A driverless truck has a laser scanner high on each side that looks for overhanging obstacles. This housing holds it.

- It is welded to the outer face of an upright post, 50 mm square, with their tops level. The post's centre lies 89 mm to one side of the housing's middle. On the truck's other side the offset is reversed, and one design must serve both.
- The scanner looks down and outward, about 26° from vertical. It sits in a flat plate of 253 × 228 mm, welded on to close the underside, and reaches 42 mm up into the housing.
- Its cable, in a 16 mm grommet, enters the post 60 mm below the top.
- The housing may stand out 300 mm from the post at most.
- Scanner and plate weigh about 2 kg. Indoor use; 120 a year.

The scanner's angle gives the shape: a box whose underside rises from the post to the nose. It is 155 mm deep at the post and 45 mm at the nose over a length of 230 mm, which tilts the plate by atan(110 / 230) = 25.6°. Halfway along, the box is 100 mm deep, enough for the 42 mm that the scanner reaches in and for its plug.

It is one blank of 3 mm DC01: the top, with nose, back and two tapered cheeks bent down from it. The flanges stop short of each other at the corners, so that the bends don't collide. No mould is needed at this volume.

The back has two 16 mm holes, 89 mm to either side of the middle and 60 mm down. One meets the post's cable way, on whichever side of the truck the hood is fitted; the other is closed by a blind grommet.

The model, in FreeCAD:

```python
"""Arm hood."""

import math
import FreeCAD as App
import Part
from FreeCAD import Vector

SIDES = (1, -1)  # right, left
SHEET = 3
LEAD_HOLE = 16
ARM_POST = 50
ARM_HOOD = (230, 228, 45, 155, 0)
ARM_CABLE = 60


def outline(*corners):
    """A flat face; a corner is (x, y, z) or, where square, (x, y, z, radius)."""
    points = [Vector(*c[:3]) for c in corners]
    starts, ends, edges = [], [], []
    for k, corner in enumerate(corners):
        radius = corner[3] if len(corner) == 4 else 0
        back = (points[k - 1] - points[k]).normalize()
        ahead = (points[(k + 1) % len(points)] - points[k]).normalize()
        starts.append(points[k] + back * radius)
        ends.append(points[k] + ahead * radius)
    for k, corner in enumerate(corners):
        edges.append(Part.LineSegment(ends[k - 1], starts[k]).toShape())
        if len(corner) == 4:
            diagonal = starts[k] + ends[k] - points[k] * 2
            middle = points[k] + diagonal * (1 - math.sqrt(0.5))
            edges.append(Part.Arc(starts[k], middle, ends[k]).toShape())
    return Part.Face(Part.Wire(edges))


def hood(length, width, nose, root, root_at):
    """A pan, open below, whose cheeks taper from root to nose; x runs toward the nose, its top is z = 0."""
    relief, half = 2 * SHEET + 0.5, width / 2
    inner, outer = SHEET, 2 * SHEET  # bend radii

    y = relief - half
    top = outline(
        (length, y, -nose), (length, y, 0, outer), (0, y, 0, outer), (0, y, -root + 3),
        (SHEET, y, -root + 3), (SHEET, y, -SHEET, inner),
        (length - SHEET, y, -SHEET, inner), (length - SHEET, y, -nose),
    ).extrude(Vector(0, width - 2 * relief, 0))

    x, inside = relief, half - SHEET
    flanges = outline(
        (x, half, -10), (x, half, 0, outer), (x, -half, 0, outer), (x, -half, -10),
        (x, -inside, -10), (x, -inside, -SHEET, inner),
        (x, inside, -SHEET, inner), (x, inside, -10),
    ).extrude(Vector(length - 2 * relief, 0, 0))

    cheeks = [
        outline((0, y, -relief), (length, y, -relief), (length, y, -nose), (root_at, y, -root))
        .extrude(Vector(0, SHEET, 0))
        for y in (-half, half - SHEET)
    ]
    return top.multiFuse([flanges, *cheeks]).removeSplitter()


pan = hood(*ARM_HOOD)
for side in SIDES:  # cable way into the post, for either hand
    y = side * (ARM_HOOD[1] - ARM_POST) / 2
    pan = pan.cut(Part.makeCylinder(LEAD_HOLE / 2, SHEET, Vector(0, y, -ARM_CABLE), Vector(1, 0, 0)))

result = pan
Part.show(result)
```
